- Purpose: carry the focusing lens of a laser cutting head, let the operator shift the focus from outside, and come out forward as one unit for cleaning.
- Slot in the head: 37 mm wide, 26 mm high, 4 mm corner radii, 43.5 mm deep. The beam axis crosses it 24 mm behind the front face.
- Lens cell: a cylinder 31.94 mm across and 19 mm high, sliding 3.5 mm each way along the beam.
- Focus knob: its 15.94 mm journal enters from the front, square to the beam, and an eccentric pin on its end moves the cell. An O-ring 16 × 1.5 mm seals it. An M3 set screw must enter its groove, 7.5 mm behind the knob's shoulder.
- Front face: 52 mm wide, two M3 threads 45 mm apart at mid-height. An O-ring of 1 mm cord seals the slot's chamfered mouth.
- No dust may reach the lens. Quantity: 1,500 a year.

Focus depends on the cell sliding without tilt, so its guide and the knob's bearing are cut into one solid block of 6061-T6, milled and anodised.

The tongue is 36.9 × 25.9 mm and 43 mm long. A 32 mm bore runs right through it along the beam and guides the cell with 0.06 mm of play. Being open at both ends, it lets the cell travel until it meets the slot's walls, which gives exactly 3.5 mm each way. About 2.5 mm of wall remains at each side.

From the front, a reamed 16 mm bore carries the knob and breaks into the guide, so the pin reaches the cell. A recess 2 mm deep at its mouth takes the O-ring, and an M3 thread from above holds the keeper screw.

The front plate, 52 × 44 × 4 mm, covers the slot and presses its seal.

CAD program (CadQuery, mm):

```python
"""Lens cartridge."""

import cadquery as cq

LEAD = 0.5  # lead-in chamfers
CLEARANCE = {3: 3.4, 4: 4.5, 5: 5.5, 6: 6.6, 8: 9, 10: 11, 12: 13.5, 16: 17.5}  # ISO 273
HEAD_BODY = (-55, 24, 26, -62, 42)  # back, front, half width, bottom, top, from the beam
CARTRIDGE = (26, 44)
FRONT_SCREW_Y = 22.5
TONGUE_W, TONGUE_L, FRONT_T = 37, 43, 4
CELL_D = 32

HEAD_BACK, HEAD_FRONT, HEAD_HALF, HEAD_BOTTOM, HEAD_TOP = HEAD_BODY
SMALL_SEAL = (16, 1.5)
SEAL_RECESS = 1.2
KNOB_D = SMALL_SEAL[0]
KNOB_GROOVE_Z = -7.5
TONGUE_PLAY, TONGUE_R = 0.1, 3.9
CARTRIDGE_TOP = (CARTRIDGE[0] - TONGUE_PLAY) / 2
FRONT_X = HEAD_FRONT + FRONT_T

front = (
    cq.Workplane("YZ", origin=(HEAD_FRONT, 0, 0))
    .rect(2 * HEAD_HALF, CARTRIDGE[1])
    .extrude(FRONT_T)
)
tongue = (
    cq.Workplane("YZ", origin=(HEAD_FRONT, 0, 0))
    .rect(TONGUE_W - TONGUE_PLAY, CARTRIDGE[0] - TONGUE_PLAY)
    .extrude(-TONGUE_L)
    .edges("|X")
    .fillet(TONGUE_R)
)

# Cell guide, a bored fit with its lead-in
r = CELL_D / 2
cell_guide = (
    cq.Workplane("XZ")
    .polyline([
        (0, -CARTRIDGE_TOP - 1),
        (r, -CARTRIDGE_TOP - 1),
        (r, CARTRIDGE_TOP - LEAD),
        (r + LEAD, CARTRIDGE_TOP),
        (r + LEAD, CARTRIDGE_TOP + 0.5),
        (0, CARTRIDGE_TOP + 0.5),
    ])
    .close()
    .revolve(360, (0, 0, 0), (0, 1, 0))
)
slide = front.union(tongue).cut(cell_guide)

# Knob, with its seal recess
slide = (
    slide.faces(">X")
    .workplane(origin=(FRONT_X, 0, 0))
    .cboreHole(KNOB_D, KNOB_D + 2 * SEAL_RECESS, 2, depth=15)
)

# Screw holes
slide = (
    slide.faces(">X")
    .workplane(origin=(FRONT_X, 0, 0))
    .pushPoints([(side * FRONT_SCREW_Y, 0) for side in (1, -1)])
    .hole(CLEARANCE[3], FRONT_T + 1)
)

# Knob keeper, M3
knob_keeper = (
    cq.Workplane("XY", origin=(FRONT_X + KNOB_GROOVE_Z, 0, CARTRIDGE_TOP))
    .circle(3 / 2)
    .extrude(-6.5)
)

result = slide.cut(knob_keeper)
```
